Six of these in a row carry the magnets of a ten-pole servo rotor and close the magnetic path behind them; the yearly need is 36,000. Each is one sixth of a 152.4 mm rotor and slides on a shaft of 29.97 mm with a key 6 mm wide standing 2.5 mm above the shaft; about the same axis it holds ten magnets, 12 mm wide, 25.2 mm long and 3.7 mm thick, flat inside, whose crowns must lie at radius 25.5. The share of peak torque is 5.7 N m at up to 3,000 rpm, and all six must set their magnets in line.

Ten flat beds and a keyway in a short, constant section suit pressed iron powder: the die makes them all in one stroke, and the material carries flux. Only the 30 mm bore is ground after sintering, to give the adhesive an even gap.

The beds lie 21.8 mm from the axis, which is the crown radius less the magnet's thickness. Ribs 1 mm high between them leave each magnet 0.2 mm of play in width. They place it for gluing but stay low, so that little flux leaks from pole to pole.

The hub is 25.4 mm long, so neighbours touch and the magnets keep a small gap. The keyway is 6.05 mm wide and 2.8 mm deep, 0.3 mm clear of the key's top. It lies under the middle of a bed, where 4 mm of iron remains. The key only lines the hub up; adhesive carries the torque, at 5,700 / 15 / 2,150 = 0.18 MPa.

CAD program (CadQuery, mm):

```python
"""Rotor hub."""

import math
import cadquery as cq

LEAD_IN = 0.5
SEAT_D = 30
POLES = 10
ROW_L = 25.4
HUB_RIB_H, MAGNET_BED, MAGNET_PLAY = 1, 21.8, 0.2
MAGNET_W = 12
HUB_KEY_W = 6
HUB_KEYWAY_DEPTH = 2.8
HUB_KEYWAY_W = HUB_KEY_W + 0.05


def turned(x, y, degrees):
    c, s = math.cos(math.radians(degrees)), math.sin(math.radians(degrees))
    return x * c - y * s, x * s + y * c


def top_and_bottom(corners):
    return [(x, -y) for x, y in reversed(corners)] + corners


def hub_keyway():
    return (
        cq.Workplane("XY")
        .box(SEAT_D / 2 + HUB_KEYWAY_DEPTH, HUB_KEYWAY_W, ROW_L, centered=(False, True, False))
        .edges("|Z and >X")
        .fillet(0.25)
    )


def hub_outline():
    """A rotor hub seen along the shaft: ten flat beds, with a rib between each two magnets."""
    edge = (MAGNET_W + MAGNET_PLAY) / 2
    bed = top_and_bottom([(MAGNET_BED, edge), (MAGNET_BED + HUB_RIB_H, edge + 0.5)])
    return [turned(*p, k * 360 / POLES) for k in range(POLES) for p in bed]


hub = (
    cq.Workplane("XY")
    .polyline(hub_outline())
    .close()
    .extrude(ROW_L)
    # the inner corners, at the foot of the ribs
    .edges("|Z")
    .filter(lambda e: math.hypot(e.Center().x, e.Center().y) < MAGNET_BED + HUB_RIB_H)
    .fillet(0.4)
)
hub = hub.cut(cq.Workplane("XY").circle(SEAT_D / 2).extrude(ROW_L))
hub = hub.edges(cq.selectors.RadiusNthSelector(-1)).chamfer(LEAD_IN)

result = hub.cut(hub_keyway())
```
